A stone saw's oil tank has sheet walls 4 mm thick, 560 x 370 mm over their outside, and they are too thin to hold a lid. This part finishes their top edge and gives the lid a flat, oil-tight seat.

The lid measures 568 x 378 mm. With the pump unit that stands on it, it weighs about 63 kg. Pump and pipes hang through it and need an opening of at least 400 x 220 mm. Between lid and seat lies a 2 mm rubber gasket that must be squeezed by a fifth, which takes about 1 N/mm². The lid comes off for cleaning, and the tank moves with the saw's head. 100 a year.

The seat is a flat frame of 10 mm mild steel plate, 568 x 378 mm outside like the lid, with a 500 x 310 opening that passes pump and pipes easily. It overhangs the walls by 4 mm, where an outside weld joins them, and reaches 26 mm inward from their inner face.

The frame's area is about 59,700 mm², so squeezing the gasket takes 60 kN. Ten M8 screws share it at 6 kN each: four along each long side, 165 mm apart, and one in the middle of each short side. They stand 11 mm inside the walls, clear of the sheet.

The 10 mm thickness gives each screw eight turns of thread, so no nuts are needed inside the tank. The laser cuts the frame in one piece, without joints across the sealing face; then the edges are broken and the threads drilled and tapped.

CAD program (CadQuery, mm):

```python
"""Tank rim."""

import cadquery as cq

SIDES = (-1, 1)
TANK_L = 560
TANK_W = 370
TANK_T = 4
TANK_RIM_T = 10
TANK_RIM_W = 30
THREAD = 8


def row_of(count, pitch, middle=0):
    return [middle + (k - (count - 1) / 2) * pitch for k in range(count)]


LID_POINTS = [(x, s * (TANK_W - TANK_RIM_W) / 2) for s in SIDES for x in row_of(4, 165)] + [(s * (TANK_L - TANK_RIM_W) / 2, 0) for s in SIDES]
thickness = TANK_RIM_T

opening = (
    cq.Workplane("XY")
    .rect(TANK_L - 2 * TANK_RIM_W, TANK_W - 2 * TANK_RIM_W)
    .extrude(thickness)
    .edges("|Z")
    .fillet(10)
)

frame = (
    cq.Workplane("XY")
    .rect(TANK_L + 2 * TANK_T, TANK_W + 2 * TANK_T)
    .extrude(thickness)
    .edges("|Z")
    .fillet(TANK_T)
    .cut(opening)
)

holes = cq.Workplane("XY").pushPoints(LID_POINTS).circle(THREAD / 2).extrude(thickness)

result = frame.cut(holes)
```
